We need the drive sprocket for a rubber track, two per crawler and 200 a year.

The track has round steel cores, 26 across. Wrapped round the sprocket, their centres lie at a radius of 143, eleven to the full circle. The pockets between the cores are 38 wide, with their floor at a radius of 156. Guide horns stand either side, at least 20 from the track's centre line.

The shaft is 50.05 where the sprocket sits, with a 14 x 9 key 63 long. A shaft collar, 60 across, locates the sprocket 35 inboard of the track's centre line. Frame plates stand at 40 each side.

Torque is 600 N m rated and 1,300 peak, and 1,800 when the brake grabs. Sand and small stones get between teeth and cores all day.

Steel cores in grit will grind away a soft tooth, so I want a hardenable steel and generous shapes. Casting in 42CrMo4 gives teeth and hub in one piece, with no weld at the root. At 200 a year a sand pattern is affordable.

Each core gets a round seat of radius 14, 1 more than its own. That forgives the cast surface, which stays unmachined there. The flanks open by 30 degrees each, so cores and dirt can leave. Tips are milled to a radius of 155, just short of the pocket floor. The teeth are 26 wide, which leaves 6 a side in the pocket and 7 to the horns.

The hub is 95 across and 70 long: it meets the collar and stays 5 from each frame plate. The bore is ground to 50 after hardening, for a 0.05 press fit. I estimate that friction alone holds 2,000 N m, above the brake's 1,800, so the key is a reserve.

CAD program (CadQuery, mm):

```python
"""Sprocket."""

import math
import cadquery as cq

TEETH = 11
CORE_R = 130
CHAMFER = 1
DISH_DRAFT = 5
CAST_STOCK = 2.5
CAST_DRAFT = 1.5
SPROCKET_TIP_R, SPROCKET_W, SPROCKET_HUB_D, SPROCKET_HUB_L = 155, 26, 95, 70
GAP_R, GAP_FLANK = 14, 30
SHAFT_D = 50
KEY_W = 14
KEY_HUB = 3.8


def both_ways(half):
    """The whole section of a piece that is the same on both sides of z = 0."""
    return half + [(r, -z) for r, z in reversed(half) if z]


def sprocket_casting():
    """A round seat for each steel core of the track, with flanks that open toward the tips."""
    flank, seat = math.radians(GAP_FLANK), CORE_R + GAP_R
    x, y = seat - GAP_R * math.sin(flank), GAP_R * math.cos(flank)
    far = (x + 2 * GAP_R * math.cos(flank), y + 2 * GAP_R * math.sin(flank))
    gap = (
        cq.Sketch()
        .arc((x, -y), (CORE_R, 0), (x, y))
        .segment((x, y), far)
        .segment(far, (far[0], -far[1]))
        .segment((far[0], -far[1]), (x, -y))
        .assemble()
    )
    lean, end, side = math.tan(math.radians(DISH_DRAFT)), SPROCKET_HUB_L / 2, SPROCKET_W / 2
    hub, tip = SPROCKET_HUB_D / 2, SPROCKET_TIP_R + CAST_STOCK
    root = hub + lean * (end - side)

    teeth = cq.Sketch().circle(tip)
    for k in range(TEETH):
        teeth = teeth.face(gap, angle=180 + 360 * k / TEETH, mode="s")
    teeth = (
        teeth.vertices()
        .filter(lambda v: math.hypot(v.X, v.Y) > tip - 0.01 and abs(v.Y) > 0.01)
        .fillet(12)
        .reset()
    )

    points = both_ways([(root + 20, side), (root, side), (hub, end), (0, end)])
    hub_section = (
        cq.Sketch()
        .polygon(points + points[:1])
        .vertices()
        .filter(lambda v: abs(v.X - root) < 0.01)
        .fillet(8)
        .reset()
    )
    hub_body = cq.Workplane("XZ").placeSketch(hub_section).revolve(360, (0, 0), (0, 1))
    return (
        cq.Workplane("XY")
        .placeSketch(teeth)
        .extrude(side, taper=CAST_DRAFT, both=True)
        .union(hub_body)
    )


r, end = SHAFT_D / 2, SPROCKET_HUB_L / 2
bore = (
    cq.Workplane("XZ")
    .polyline(both_ways([(0, end), (r + CHAMFER, end), (r, end - CHAMFER)]))
    .close()
    .revolve(360, (0, 0), (0, 1))
)
keyway = cq.Workplane("XY").box(r + KEY_HUB, KEY_W, SPROCKET_HUB_L, centered=(False, True, True))

result = (
    sprocket_casting()
    .intersect(cq.Workplane("XY").circle(SPROCKET_TIP_R).extrude(end, both=True))
    .cut(bore)
    .cut(keyway)
)
```
